Radio noise from a 100G optical module escapes round its plated metal port unless the gap to the housing is closed.

- The port has a neck of 7.9 x 4.1 mm with 0.6 mm corners, on the axis of a housing chamber 10.5 x 6.6 mm and 2.5 mm long.
- The chamber is split lengthwise. The neck is laid into the lower half with this part already on it, and the upper half closes over both.
- The part has to touch neck and chamber all round and conduct between them.
- The chamber's walls draw in by up to 0.13 mm a side, away from the split.
- Nothing moves in use; the case runs from -40 to 85 °C.
- Quantity: 200,000 a year.

Contact all round a split chamber asks for something soft. I use conductive silicone, die cut from 1.5 mm sheet as a plain frame with 0.5 mm corners, which needs no mould.

The frame is 10.9 x 7.0 mm outside with an opening of 7.7 x 3.9 mm. It stretches slightly over the neck and stays there during assembly. At the sides its 1.6 mm section is pressed into 1.3 mm, a squeeze of 19%, and the drawn-in walls raise this locally.

Rubber changes shape but not volume, so it needs somewhere to go. The frame's 69 mm³ fills about 75% of the chamber's nominal 92 mm³, and the spare length takes up the bulge.

CAD program (FreeCAD, mm):

```python
"""EMI gasket."""

import FreeCAD as App
import Part
from FreeCAD import Vector

RULE_R = 0.5
NECK_W = 7.9
NECK_H = 4.1
GLAND_W = 10.5
GLAND_H = 6.6
GASKET_T = 1.5
SQUEEZE = 0.2


def rounded_block(width, height):
    block = Part.makeBox(width, height, GASKET_T, Vector(-width / 2, -height / 2, 0))
    uprights = [e for e in block.Edges if abs(e.tangentAt(e.FirstParameter).z) > 0.99]
    return block.makeFillet(RULE_R, uprights)


outer = rounded_block(GLAND_W + 2 * SQUEEZE, GLAND_H + 2 * SQUEEZE)
neck = rounded_block(NECK_W - SQUEEZE, NECK_H - SQUEEZE)

result = outer.cut(neck)
Part.show(result)
```
